Please design the housing that carries a belt pulley's shaft on the end plate of a slider. Datum: the plate's face and the shaft's axis.

The plate has a 28 mm bore on the axis and M3 threads at (±19, ±21). The pulley's rims are 31 mm in diameter, and it fills the space from 2.5 to 22.5 mm off the plate. Its 15 mm belt leaves toward -x with both spans inside a height of 30.1 mm, pulling 78 N. The shaft's inner bearing, 8 x 19 x 6 mm, lies partly inside the plate's bore, from 4.5 mm deep to 1.5 mm out. A cap with the outer bearing closes the housing 28 mm off the plate; it has a 38 mm pilot and M3 screws at (±9, ±22).

A cover leaves room for 50 x 56 mm. Clean, greased bearings, 2,000 rpm. Annual need: 2,000.

Two bearings must line up across a bore that is open on one side. A block milled from 6061-T6 bar does that without tooling, which 2,000 pieces a year don't call for.

The block is 48 x 52 x 28 mm. Its 38 mm cavity clears the rims by 3.5 mm, and its mouth also centres the cap. Toward -x a window 33 mm high lets the belt out with about 1.4 mm to spare on each side. That leaves arms above and below, 7 mm thick at their thinnest, which hold the bolts and cap screws and, with the closed side, carry half the 78 N to the plate.

A 6 mm pilot enters the plate's bore and centres the housing. The inner bearing sits mostly inside it, against a 16 mm lip, so the bearing takes only 1.5 mm in front of the plate. The floor at the plate can then be only 2 mm thick. The four long M3 bolts pass right through the block, clear of the cavity.

The model, in CadQuery:

```python
"""Pulley housing. The cap's face is z = 0; the belt leaves toward -x."""

import math
import cadquery as cq

PITCH = {2: 0.4, 3: 0.5, 4: 0.7, 5: 0.8}  # ISO metric coarse
CLEAR = {2: 2.2, 3: 3.4, 4: 4.5}  # ISO 273 medium; fine for M2
LEAD_IN, SEAT_LEAD_IN = 0.3, 0.5
DRILL_POINT = 118
SLIP = 0.03
PULLEY_BEARING = (8, 19, 6, 11.5)
CHAMBER_D = 28
HOUSING_X, HOUSING_Y, HOUSING_R, HOUSING_LENGTH, HOUSING_FLOOR, HOUSING_PILOT = 48, 52, 3, 28, 2, 6
CAVITY_D, MOUTH_WIDTH, BEARING_LIP_D = 38, 33, 16
HOUSING_BOLTS = [(a * 19, b * 21) for a in (-1, 1) for b in (-1, 1)]
PULLEY_CAP_SCREWS = [(a * 9, b * 22) for a in (-1, 1) for b in (-1, 1)]
PULLEY_CAP_THREAD = 6


def bore(steps, lead_in, point=False):
    """The room of a stepped hole (diameter, depth) above z = 0, with a chamfered mouth and a drill's point if asked."""
    corners, top = [(0, 0), (steps[0][0] / 2 + lead_in, 0)], lead_in
    for d, depth in steps:
        corners += [(d / 2, top), (d / 2, depth)]
        top = depth
    cone = d / 2 / math.tan(math.radians(DRILL_POINT / 2)) if point else 0
    corners.append((0, top + cone))
    return cq.Workplane("XZ").polyline(corners).close().revolve(360, (0, 0), (0, 1))


def drill_depth(m, thread):
    return thread + 3 * PITCH[m]


def tapped(m, thread):
    """A blind tapped hole."""
    return bore([(m, thread), (m - PITCH[m], drill_depth(m, thread))], LEAD_IN, point=True)


depth, length = HOUSING_LENGTH - HOUSING_FLOOR, HOUSING_LENGTH + HOUSING_PILOT

cavity = bore([(CAVITY_D, depth)], SEAT_LEAD_IN)
mouth = cq.Workplane("XY").box(HOUSING_X, MOUTH_WIDTH, depth, centered=(False, True, False)).translate((-HOUSING_X, 0, 0))
bearing_seat = bore(
    [(PULLEY_BEARING[1], PULLEY_BEARING[2] + SEAT_LEAD_IN), (BEARING_LIP_D, length - depth)], SEAT_LEAD_IN
).translate((0, 0, depth))
bolt_holes = cq.Workplane("XY").pushPoints(HOUSING_BOLTS).circle(CLEAR[3] / 2).extrude(HOUSING_LENGTH)
screw_hole = tapped(3, PULLEY_CAP_THREAD).val()
screw_holes = cq.Workplane("XY").pushPoints(PULLEY_CAP_SCREWS).eachpoint(lambda loc: screw_hole.moved(loc))

housing = (
    cq.Workplane("XY")
    .box(HOUSING_X, HOUSING_Y, HOUSING_LENGTH, centered=(True, True, False))
    .edges("|Z")
    .fillet(HOUSING_R)
    .union(
        cq.Workplane("XY", origin=(0, 0, HOUSING_LENGTH))
        .circle((CHAMBER_D - SLIP) / 2)
        .extrude(HOUSING_PILOT)
        .faces(">Z")
        .edges()
        .chamfer(SEAT_LEAD_IN)
    )
    .cut(cavity)
    .cut(mouth)
    .cut(bearing_seat)
    .cut(bolt_holes)
    .cut(screw_holes)
)

result = housing
```
